The carriage carries a 20 kg welding gun body on a slide with 15 mm of forward travel. Datum: front end, centre line.

- Below: a 20 mm wide, 396 mm long profile rail from the front end, with M5 screws every 60 mm, the first at 16. It must be straight.
- The rail runs in fixed blocks, centred 83 and 321 mm back when the slide is at home.
- A spring lug hangs below on the near side, 18.5 mm off centre: M5 threads at 196, 216 and 236 mm, 5 mm dowels at 206 and 226.
- Gun body: flat seat on top; M8 screws into the near edge at 9 and 34 mm.
- A steel upright, 32 × 10 mm, stands on top at 420 to 430 mm. It takes 1,000 N lengthwise, 40 mm up.
- Moves reach 1.5 g.
- 150 a year.

Threads and a welded upright point to mild steel, and I mill the carriage from 16 mm flat bar, to 436 mm long and 12 mm thick, with a ledge standing 2.5 mm below.

It is 50 mm wide for the first 244 mm, where the lug and the gun body's front are fastened. Behind that only rail and upright remain, so it narrows to 32 mm through a rounded corner.

The tail is the weak place. At the rear block the upright's push gives 46 N m and the whole payload at the upright, at 2.5 g with its own weight added to the move, another 51. Without any help from the rail that is 97 N m on 648 mm³, or 150 MPa, under two thirds of yield.

A 2.5 mm ledge under the far side, cut in one clamping with the rail's seat, keeps the rail straight. It stops 20 mm short of each rail end. The lug's screw heads are sunk 5.5 mm, so the gun body sits flat.

CAD program (FreeCAD, mm):

```python
"""Carriage. x runs rearward, and x = 0 lies 118 mm behind the front end; y = 0 is the centre line, with the far side at +y; z = 0 is the rail's seat."""

import math
import FreeCAD as App
import Part
from FreeCAD import Vector

PITCH = {4: 0.7, 5: 0.8, 6: 1.0, 8: 1.25, 10: 1.5, 12: 1.75}
CLEAR = {4: 4.5, 5: 5.5, 6: 6.6, 8: 9.0, 10: 11.0, 12: 13.5}
DRILL_POINT = 118
LEAD_IN = 0.5
PIN_FIT = 0.03  # dowel holes are reamed so much under size where the m6 pin is pressed, and over size where it slides
LEDGE_W, LEDGE_H, LEDGE_SET_BACK = 4, 2.5, 20  # the rail is pushed against a datum ledge on its far side
RAIL_W = 20
RAIL_L = 396
RAIL_PITCH = 60
RAIL_END = 16
CARRIAGE_X0, CARRIAGE_X1, CARRIAGE_T, CARRIAGE_W, TAIL_W = -118, 318, 12, 50, 32
TAIL_X, TAIL_BLEND = 126, 8.5  # where the carriage narrows
RAIL_HOLES = [(CARRIAGE_X0 + RAIL_END + i * RAIL_PITCH, 0) for i in range(7)]
EDGE_HOLES_X, EDGE_THREAD, EDGE_DRILL = (-109, -84), 12, 15
SLIDE_DOWEL_D = 5
LUG_X = 112
LUG_L = 12
LUG_Y1 = -12
LUG_ARM = 40
LUG_CBORE_D = 9.5
LUG_CBORE = 5.5
LUG_HOLES = [(LUG_X + LUG_L / 2 - i * LUG_ARM / 4, (LUG_Y1 - CARRIAGE_W / 2) / 2) for i in range(5)]
LUG_SCREWS, LUG_DOWELS = LUG_HOLES[::2], LUG_HOLES[1::2]


def point_length(d):
    return d / 2 / math.tan(math.radians(DRILL_POINT / 2))


def tap_drill(d):
    return round(d - PITCH[d] + 0.01, 1)


def tapped(d, thread_depth, drill_depth, point, direction):
    """A blind tapped hole, from its mouth at point into the part along direction."""
    drill = tap_drill(d)
    thread = Part.makeCylinder(d / 2, thread_depth, point, direction)
    bore = Part.makeCylinder(drill / 2, drill_depth, point, direction)
    tip = Part.makeCone(drill / 2, 0, point_length(drill), point + direction * drill_depth, direction)
    return thread.multiFuse([bore, tip])


half = [(CARRIAGE_X0, CARRIAGE_W / 2), (TAIL_X, CARRIAGE_W / 2), (TAIL_X, TAIL_W / 2), (CARRIAGE_X1, TAIL_W / 2)]
corners = [Vector(x, -y, 0) for x, y in half] + [Vector(x, y, 0) for x, y in half[::-1]]
carriage = Part.Face(Part.makePolygon(corners + corners[:1])).extrude(Vector(0, 0, CARRIAGE_T))
blends = [
    e for e in carriage.Edges
    if abs(e.CenterOfMass.x - TAIL_X) < 0.01 and abs(abs(e.CenterOfMass.y) - TAIL_W / 2) < 0.01
]
carriage = carriage.makeFillet(TAIL_BLEND, blends)

ledge = Part.makeBox(
    RAIL_L - 2 * LEDGE_SET_BACK, LEDGE_W, LEDGE_H,
    Vector(CARRIAGE_X0 + LEDGE_SET_BACK, RAIL_W / 2, -LEDGE_H),
)
carriage = carriage.fuse(ledge).removeSplitter()

holes = [Part.makeCylinder(5 / 2, CARRIAGE_T, Vector(x, y, 0)) for x, y in RAIL_HOLES]
for x, y in LUG_DOWELS:
    r = (SLIDE_DOWEL_D + PIN_FIT) / 2
    holes.append(Part.makeCylinder(r, CARRIAGE_T, Vector(x, y, 0)))
    holes.append(Part.makeCone(r, r + LEAD_IN, LEAD_IN, Vector(x, y, CARRIAGE_T - LEAD_IN)))
for x, y in LUG_SCREWS:
    holes.append(Part.makeCylinder(CLEAR[5] / 2, CARRIAGE_T, Vector(x, y, 0)))
    holes.append(Part.makeCylinder(LUG_CBORE_D / 2, LUG_CBORE, Vector(x, y, CARRIAGE_T - LUG_CBORE)))
for x in EDGE_HOLES_X:
    holes.append(tapped(8, EDGE_THREAD, EDGE_DRILL, Vector(x, -CARRIAGE_W / 2, CARRIAGE_T / 2), Vector(0, 1, 0)))

for hole in holes:
    carriage = carriage.cut(hole)

result = carriage.removeSplitter()
Part.show(result)
```
